The white ABS covers of a delivery robot must come off with screws, but their thin formed walls have nothing to screw into. We need a small piece that is bonded inside the wall and drawn up against the underside of a level metal ring by one M4 screw from above. The screw's axis stands 18 mm inside the wall. The same piece serves nose, tail and sides, where the wall leans inward toward the top by 5.8, 3.8 and 2.1 degrees. It shares the weight of a light cover, and knocks from passers-by. Adhesive may fill up to half a millimetre. Below the ring there is free room. Outdoors, −10 to 40 °C. Eight a robot make 2,400 a year.

I saw it from ABS flat bar, 20 × 12 mm. ABS bonds to the cover with one adhesive and grows with it in the heat, so the joint isn't sheared.

One piece must suit three wall angles. A saw cut at 4 degrees is off by at most 1.9 degrees, which is 12 × 0.033 = 0.4 mm over the height, and the adhesive fills that. The bonded face is 20 × 12 mm.

The length is 26 mm: 18 from the screw to the wall, and 8 behind it, so the top bears on the ring on both sides of the screw and the block can't tip. The M4 thread runs right through the 12 mm height, so the screw can grip over two diameters or more, which spares the plastic when the cover comes off more than once.

CAD program (build123d, mm):

```python
"""High block."""

import math
from build123d import *

BLOCK_L, BLOCK_W, BLOCK_H, BLOCK_HOLE = 26, 20, 12, 18  # bonded inside the shells
HIGH_BLOCK_LEAN = -4


def rounded(*corners):
    """A face through corners (x, y) or (x, y, radius)."""
    with BuildSketch() as face:
        with BuildLine():
            Polyline(*[c[:2] for c in corners], close=True)
        make_face()
        for c in corners:
            if len(c) > 2 and c[2]:
                fillet(face.vertices().sort_by_distance((c[0], c[1], 0))[0], c[2])
    flat = face.face()
    return flat if flat.normal_at().Z > 0 else -flat


def prism(face, plane, start, end, mode=Mode.ADD):
    """Extrudes a face that is drawn on plane, from start to end along the plane's normal."""
    extrude(plane.offset(start) * face, end - start, dir=plane.z_dir, mode=mode)


def pegs(spots, way, d, length, mode=Mode.ADD):
    """Round pegs that start at the spots and run along way."""
    add([Solid.make_cylinder(d / 2, length, Plane(spot, z_dir=way)) for spot in spots], mode=mode)


def holes(spots, way, d, depth):
    pegs(spots, way, d, depth, Mode.SUBTRACT)


lean = HIGH_BLOCK_LEAN
hole = 4

tip = BLOCK_H / 2 * math.tan(math.radians(lean))
with BuildPart() as part:
    prism(rounded((BLOCK_HOLE - BLOCK_L, 0), (BLOCK_HOLE - tip, 0), (BLOCK_HOLE + tip, BLOCK_H), (BLOCK_HOLE - BLOCK_L, BLOCK_H)), Plane.XZ, -BLOCK_W / 2, BLOCK_W / 2)
    holes([(0, 0, 0)], (0, 0, 1), hole, BLOCK_H)

result = part.part
```
